A battery pack drops into a drone's well and must lock by itself, then release by thumb. This is the moving part of that lock. Measure x rearward from the end of the pack's ledge, and height from the beam on which the part slides.

- The ledge's top is 9.2 mm high; the ledge is 36 mm wide and comes down from above.
- The housing's channel is 20.6 mm wide and 17.3 mm high. Its roof has a window from x = 10 to 18.5 mm, 15 mm wide, whose ends limit the travel to 5.5 mm.
- A spring 6.6 mm across pushes the part forward from x = 29 mm, with 5.5 to 10 N. It is 26 mm long when shut.
- A sensor below x = 11 mm, 6.7 mm off centre, must see a 4 x 3 mm disc magnet in the part.
- Someone may tug the pack with 160 N while it is locked.
- Wet and gritty; 8,000 a year.

The part slides dry on metal and plastic thousands of times, so I mould it in acetal. It is a bolt 20 mm wide and 17 mm high, with 0.3 mm of play in its channel.

The nose reaches 4.5 mm over the ledge. The travel is 5.5 mm, so it clears by 1 mm when drawn back. Its top slopes at about 52 degrees, and the descending ledge pushes it aside. Three grooves keep the nose from being a thick lump. Under them 3 mm of material remains. A 160 N tug acts about 3.25 mm out, and 520 N mm over 20 × 3²/6 = 30 mm³ is 17 MPa, even without the ribs between the grooves.

The body is cored from below to even walls. The middle room takes the spring, and a thin ridge above keeps it down. A round pocket on each side fits the magnet; one is used. The thumb tab, 14 mm wide and 10 mm high, also serves as the stop in the window.

CAD program (OpenSCAD, mm):

```openscad
// Latch. A sprung bolt: the pack's ledge cams it back, and it snaps over the ledge when the pack is home.

$fn = 96;

SLOPE = 15;
BELLY_Z = 222;
DRAFT = 1;
BLEND = 1;  // radius of the mouldings' inside corners
SHUT_OFF = 3;  // the lean of edges where the mould's halves shut on each other
BAY_U = [-78, 118];
BAY_TOP = 152;
LEDGE = [7, 36, 3];
BOLT_X = [1, 21];
BOLT_HALF = 10;
BOLT_HEIGHT = 17;
BOLT_WALL = 2;
BOLT_CATCH = 4.5;
LATCH_PLAY = 0.3;
THUMB_X = [10, 13];
THUMB_HALF = 7;
THUMB_HEIGHT = 10;
MAGNET = [4, 3];
MAGNET_AT = [11, 6.7];
SPRING_X = [3, 29];
SPRING_ROOM = 7.2;
REAR_SEAT = [171, 80, 307];
BEAM_HALF = 18.5;
BEAM_DRAFT = 1.5;
EPS = 0.01;

function lean(length, angle) = length * tan(angle);

// the rear arm's seat and the beam's floor, in the body's frame
REAR_X = REAR_SEAT[0] * cos(SLOPE) - (REAR_SEAT[2] - BELLY_Z) * sin(SLOPE);
REAR_Z = REAR_SEAT[0] * sin(SLOPE) + (REAR_SEAT[2] - BELLY_Z) * cos(SLOPE);
BEAM_X = REAR_X + 18.2;

LEDGE_END = BAY_U[1] + LEDGE[0];
LATCH_Z = REAR_Z + BEAM_HALF + lean(BEAM_X - LEDGE_END, BEAM_DRAFT);  // on the beam's drafted top
BOLT_UNDER = BAY_TOP + LEDGE[2] + LATCH_PLAY - LATCH_Z;

inside = BOLT_HEIGHT - BOLT_WALL;
cell = [BOLT_X[0] + BOLT_WALL, BOLT_X[1] - BOLT_WALL];

// A core pin, d across at the floor, which narrows by the draft.
module peg(d, length, draft) {
    translate([0, 0, -EPS])
        cylinder(h = length + EPS, r1 = d / 2 + lean(EPS, draft), r2 = d / 2 - lean(length, draft));
}

// A rectangle raised from the floor; it narrows by the draft angle. It can start below the floor by sink.
module pad(xs, ys, height, angle, sink = 0) {
    foot = [xs[1] - xs[0], ys[1] - ys[0]] + 2 * lean(sink, angle) * [1, 1];
    top = foot - 2 * lean(height + sink, angle) * [1, 1];
    translate([(xs[0] + xs[1]) / 2, (ys[0] + ys[1]) / 2, -sink])
        linear_extrude(height = height + sink, scale = [top[0] / foot[0], top[1] / foot[1]])
            square(foot, center = true);
}

// A drafted hollow that stands on the latch's floor.
module tunnel(xs, half, height, middle = 0) {
    pad(xs, [middle - half, middle + half], height, 0.5, EPS);
}

// A block spanned by one round corner post, r at its foot.
module block(xs, half, r) {
    hull()
        for (x = [xs[0] + r, xs[1] - r], y = [-half + r, half - r])
            translate([x, y, 0]) children();
}

// A drafted corner of the bolt, rounded over at the top.
module bolt_corner(r = 1, angle = 0.5) {
    blend = BLEND - LATCH_PLAY;
    z = BOLT_HEIGHT - blend;
    x = r - lean(z, angle) - blend / cos(angle);
    steps = 24;
    rotate_extrude()
        polygon([
            [0, 0],
            [r, 0],
            for (i = [0 : steps])
                let (a = angle + (90 - angle) * i / steps)
                    [x + blend * cos(a), z + blend * sin(a)],
            [0, BOLT_HEIGHT]
        ]);
}

// x of the ramp at a height
function ramp(z) = -BOLT_CATCH
    + (z - BOLT_UNDER - 1) * (0.5 + BOLT_CATCH) / (BOLT_HEIGHT - BOLT_UNDER - 1);

// The bolt from the side: the ramp, the underside of the nose, and the faces on which the cores shut.
module side_profile() {
    polygon([
        [BOLT_X[0] + lean(BOLT_UNDER + 1, SHUT_OFF), -1],
        [BOLT_X[1] + lean(1, SHUT_OFF), -1],
        [BOLT_X[1] - lean(BOLT_HEIGHT + 1, SHUT_OFF), BOLT_HEIGHT + 1],
        [ramp(BOLT_HEIGHT + 1), BOLT_HEIGHT + 1],
        [ramp(BOLT_UNDER), BOLT_UNDER],
        [BOLT_X[0], BOLT_UNDER]
    ]);
}

module bolt() {
    intersection() {
        block([-BOLT_CATCH, BOLT_X[1]], BOLT_HALF, 1) bolt_corner();
        rotate([90, 0, 0])
            linear_extrude(height = 2 * BOLT_HALF + 4, center = true)
                side_profile();
    }
}

module latch() {
    difference() {
        bolt();
        tunnel(SPRING_X, SPRING_ROOM / 2, inside);
        for (y = [-MAGNET_AT[1], MAGNET_AT[1]]) {
            for (xs = [[cell[0], MAGNET_AT[0] - 3.5], [MAGNET_AT[0] + 3.5, cell[1]]])
                tunnel(xs, 1.6, inside, y);
            translate([MAGNET_AT[0], y, 0])
                peg(MAGNET[0] - 0.02, inside, 0.5);
        }
        for (y = [-5.5, 0, 5.5])  // the ramp is ribbed
            translate([0, 0, BOLT_UNDER + 3])
                pad([-BOLT_CATCH, BOLT_X[0]], [y - 1.6, y + 1.6], BOLT_HEIGHT, -DRAFT);
    }
    translate([0, 0, SPRING_ROOM])  // keeps the spring down
        pad([cell[0] - 1, cell[1]], [-0.6, 0.6], inside + 1 - SPRING_ROOM, -0.5);
    translate([0, 0, BOLT_HEIGHT])
        block(THUMB_X, THUMB_HALF, 1)
            peg(2, THUMB_HEIGHT, 0.5);
}

latch();
```
